A 30 L pesticide tank on a spraying drone has two filler necks, each closed by this cap, so 6,000 a year are needed. The neck has a 76 mm outside thread of 3 mm pitch, 15 mm long below its flat sealing face, and the tank's skin lies 33 mm below that face. A flat rubber gasket, 73.2 mm outside, 62 mm inside and 2 mm thick, must stay in the cap when it is off and be squeezed by 0.4 mm when shut. A rubber vent valve snaps into the middle; its groove is 2.2 mm long and 5.5 mm in diameter. Users wear wet gloves and tighten it to about 2 N m.

Wet gloves call for a large grip, so the cap is 118 mm across, with 14 shallow flutes. At that diameter 2 N m takes only 17 N on each side. PP withstands the chemicals and moulds well.

The grip and the threaded skirt are separate rings under one 3 mm top. One solid ring instead would be about 20 mm thick and would sink. The skirt's wall is 2.5 mm outside the thread, and at 15 mm deep it ends well above the tank.

The gasket lies in a recess 72.7 mm wide and 1.2 mm deep. It is 0.5 mm too large for this, so it stays in the cap. The top is dished to 2.2 mm in the middle, which fits the valve's groove, and the 5 mm hole grips its stem. Recess and thread are cut after moulding, so the mould needs no unscrewing core.

2 N m doesn't squeeze a solid rubber gasket by 0.4 mm. At a friction of 0.2 it presses with about 125 N, which is 0.24 MPa on the 520 mm² between the neck's 68 mm bore and the recess's edge. Rubber of 60 Shore A takes about 0.9 MPa to give by a fifth, so it would give only about 0.1 mm. The gasket's designer is therefore asked for a firm closed-cell FKM rubber of the same size, which withstands the chemicals and gives by a fifth at no more than 0.2 MPa. Its 0.4 mm then takes at most 104 N. A softer one gives more, but never over 0.8 mm, as the recess's edge then lands on the neck.

CAD program (build123d, mm):

```python
"""Filler cap. A threaded skirt inside a fluted grip; z = 0 is the face on the gasket."""

import math
from build123d import *

NECK_D = 76
NECK_THREAD = 15
GASKET_SEAT = 1.2  # the gasket, of closed-cell rubber, stands out by 0.8
CAP_D = 118
CAP_H = 22
CAP_WALL = 3
CAP_FLUTES = 14
VENT_HOLE = 5
CUT = Mode.SUBTRACT


def sin(a):
    return math.sin(math.radians(a))


def cos(a):
    return math.cos(math.radians(a))


def outline(points, r=0):
    """A polygon; a third number on a point is that corner's radius."""
    face = Face(Wire.make_polygon([(p[0], p[1], 0) for p in points]))
    if face.normal_at().Z < 0:
        return outline(points[::-1], r)
    for p in points:
        if radius := (p[2] if len(p) > 2 else r):
            face = face.fillet_2d(radius, [face.vertices().sort_by_distance((p[0], p[1], 0))[0]])
    return face


def round_bar(a, b, d, d2=None):
    way = Vector(b) - Vector(a)
    on = Plane(a, z_dir=way)
    return Solid.make_cone(d / 2, d2 / 2, way.length, on) if d2 else Solid.make_cylinder(d / 2, way.length, on)


def bosses(points, z0, z1, d, d2=None, mode=Mode.ADD):
    add([round_bar((x, y, z0), (x, y, z1), d, d2) for x, y in points], mode=mode)


def bores(points, z0, z1, d, d2=None):
    bosses(points, z0, z1, d, d2, CUT)


def turned(profile, axis=Axis.Z, mode=Mode.ADD):
    """Revolves a profile of (diameter, place along the axis) about Z or X."""
    half = Plane.XZ * outline([(d / 2, h) for d, h in profile]) if axis == Axis.Z else outline([(h, d / 2) for d, h in profile])
    revolve(half, axis, mode=mode)


def ring_of(r, count, start=0):
    return [(r * cos(start + k * 360 / count), r * sin(start + k * 360 / count)) for k in range(count)]


CENTRE = [(0, 0)]


def cap_bore(d):
    """The thread, and the recess that keeps the gasket"""
    return [(d, -NECK_THREAD), (d, -GASKET_SEAT), (d - 3.3, -GASKET_SEAT), (d - 3.3, 0), (0, 0)]


low = CAP_WALL - CAP_H
with BuildPart() as cap:
    turned([(0, CAP_WALL - 0.8), (CAP_D - 26, CAP_WALL - 0.8), (CAP_D - 22, CAP_WALL), (CAP_D - 5, CAP_WALL), (CAP_D - 1, 1), (CAP_D, low), (CAP_D - 8, low), (CAP_D - 9, 0),
            (NECK_D + 5.6, 0), (NECK_D + 5, -NECK_THREAD), *cap_bore(NECK_D)])
    bores(ring_of(CAP_D / 2 + 12, CAP_FLUTES), low, CAP_WALL, 28, 29.4)
    bores(CENTRE, 0, CAP_WALL, VENT_HOLE)

result = cap.part
```
